- Job: carry the right gearmotor of a small robot and let it move fore and aft to tension a belt.
- Datum: the middle of the gearbox's feet, on the slide's underside.
- Gearbox: four M6 threads, 26 mm fore and aft and 18 mm to each side.
- Shelf below: two M6 bolts, 70 mm apart, 58 mm inboard; their middle is 5 mm behind the datum. From there the slide must go 21 mm forward and 31 mm back.
- Jack screw: M6, fore and aft, 14 mm outboard and 32 mm up. Its tip is 85 mm ahead of the datum, and the post that it pulls from 178 mm ahead.
- Belt: pulls the gearmotor back with up to 400 N.
- Dry, indoors.
- One a year.

One laser-cut plate with a single bend gives a flat seat for the gearbox and an upright lip for the jack screw, without a welded bracket.

The 52 mm of travel sets the slots: 52 mm between end centres and 6.4 mm wide. Four 6.6 mm holes take the gearbox bolts.

A tongue 24 mm wide runs forward to the lip, whose front face is 130 mm ahead of the datum. With the slide fully back the screw's tip is 116 mm ahead, so it still passes through the thread. Fully forward, the post is 157 mm ahead, so the lip stays clear.

Thickness follows from the screw's height. 400 N × 29.5 mm bends the tongue with 11.8 N m; at 5 mm that is 118 MPa, half of the 235 MPa at which the plate's S235 steel yields. A 3 mm plate would see about 340 MPa and yield. The lip is tapped M6, and the whole is zinc-plated.

CAD program (FreeCAD, mm):

```python
"""Right slide."""

import FreeCAD as App
import Part
from FreeCAD import Vector

SIDES = (-1, 1)  # fore, aft: the two slots
GEARBOX_Y = 178
GEARBOX_R = 42
GEARBOX_FEET = [(x, y) for x in (-26, 26) for y in (-18, 18)]
TUBE = 25
RAIL_Y = 140
BAR_W = 40
BODY_BOLT_Y = 192
M6_CLEAR = 6.6
TAKE_UP, SLACK_OFF = 21, 31  # 18 and 25 between the pulleys' centres, as ISO 155 asks for an SPZ 887
SLIDE_T, SLIDE_R, SLIDE_L, SLIDE_EDGE, SLOT_W, SLOT_PITCH, SLOT_Y = 5, 5, 140, 12, 6.4, 70, -58
TONGUE_Y, TONGUE_W, LIP_X, LIP_H, JACK_Z = BODY_BOLT_Y - GEARBOX_Y, 24, -130, 42, 32
SHELF_Y = RAIL_Y + (TUBE - BAR_W) / 2


def make_slot(x, y, separation, width):
    """A slot along x, centred on (x, y), as deep as the slide is thick."""
    a, r = separation / 2, width / 2
    outline = [
        Part.LineSegment(Vector(x - a, y - r, 0), Vector(x + a, y - r, 0)),
        Part.Arc(Vector(x + a, y - r, 0), Vector(x + a + r, y, 0), Vector(x + a, y + r, 0)),
        Part.LineSegment(Vector(x + a, y + r, 0), Vector(x - a, y + r, 0)),
        Part.Arc(Vector(x - a, y + r, 0), Vector(x - a - r, y, 0), Vector(x - a, y - r, 0)),
    ]
    return Part.Face(Part.Wire([curve.toShape() for curve in outline])).extrude(Vector(0, 0, SLIDE_T))


def make_flat(end):
    """The flat of the right slide, with its tongue as far as end."""
    x, inner, knee = SLIDE_L / 2, SLOT_Y - SLIDE_EDGE, SHELF_Y + BAR_W / 4 - GEARBOX_Y
    near, far = TONGUE_Y - TONGUE_W / 2, TONGUE_Y + TONGUE_W / 2
    points = [(-x, inner), (x, inner), (x, knee), (GEARBOX_R - 6, far), (end, far), (end, near), (-GEARBOX_R - 6, near), (-x, knee)]
    outline = Part.makePolygon([Vector(px, py, 0) for px, py in points + points[:1]])
    flat = Part.Face(outline).extrude(Vector(0, 0, SLIDE_T))
    corners = [e for e in flat.Edges if e.BoundBox.ZLength > SLIDE_T / 2 and e.CenterOfMass.x > end + 1]
    flat = flat.makeFillet(4, corners)
    for way in SIDES:
        flat = flat.cut(make_slot(way * SLOT_PITCH / 2, SLOT_Y, TAKE_UP + SLACK_OFF, SLOT_W))
    for px, py in GEARBOX_FEET:
        flat = flat.cut(Part.makeCylinder(M6_CLEAR / 2, SLIDE_T, Vector(px, py, 0)))
    return flat


def make_right_slide():
    heel = SLIDE_R + SLIDE_T
    flat = make_flat(LIP_X + heel)
    tongue_end = min(flat.Faces, key=lambda f: f.CenterOfMass.x)
    bend = tongue_end.revolve(Vector(LIP_X + heel, 0, heel), Vector(0, 1, 0), 90)
    lip = Part.makeBox(SLIDE_T, TONGUE_W, LIP_H - heel, Vector(LIP_X, TONGUE_Y - TONGUE_W / 2, heel))
    slide = flat.fuse(bend).fuse(lip).removeSplitter()
    # tapped M6 for the jack screw
    jack = Part.makeCylinder(3, 4 * SLIDE_T, Vector(LIP_X - 2 * SLIDE_T, TONGUE_Y, JACK_Z), Vector(1, 0, 0))
    return slide.cut(jack)


result = make_right_slide()
Part.show(result)
```
